Two parallel plastic tubes form the long neck of a pool cleaner, and something must tie them together along their bare length.

- The tubes are ASA, 32 mm outside with a 2 mm wall, and 46 mm apart between centres.
- A collar closes each end of the bare length. The collars are 215 mm apart, and assembly errors of about 0.5 mm at each end must not foul.
- Pushes of up to 15 N at the neck's end bend the tubes in their common plane.
- Nothing should wedge between them.
- It should add almost no weight under water, and bear sun and chlorine.
- 20,000 a year.

The section is the same from end to end, so this is an extruded strip sawn square, with no mould to pay for. ASA matches the tubes for solvent cement and is barely denser than water.

The gap between the tubes is 14 mm. The strip fills it, and its edges are hollowed in three flats that follow the tubes' curve and leave a thin line for cement. It is 4 mm thick, which gives each edge a bond that wide along the whole length.

The tie pays in stiffness. Bending separately, the tubes have a second moment of 2 × 21,300 mm⁴. Held as one section, 23 mm either side of the middle, they reach about 242,000 mm⁴.

A length of 213.8 mm leaves 0.6 mm free at each collar.

The part in CadQuery (millimetres):

```python
"""Tube web."""

import math
import cadquery as cq

GLUE = 0.1  # bond line of a solvent-cemented joint
SLACK = 0.6  # lengthwise room where several tolerances add up
TUBE_D, TUBE_X = 32, 23
TUBE_R = TUBE_D / 2
WEB_T = 4
LOWER_TOP = 158
UPPER_AT = 373
WEB_L = UPPER_AT - LOWER_TOP - 2 * SLACK
WEB_EDGE = [(TUBE_X - math.sqrt((TUBE_R + GLUE / 2) ** 2 - y ** 2), y) for y in (-WEB_T / 2, -WEB_T / 6, WEB_T / 6, WEB_T / 2)]
WEB_SECTION = [*WEB_EDGE, *((-x, -y) for x, y in WEB_EDGE)]

result = cq.Workplane("XY").polyline(WEB_SECTION).close().extrude(WEB_L)
```
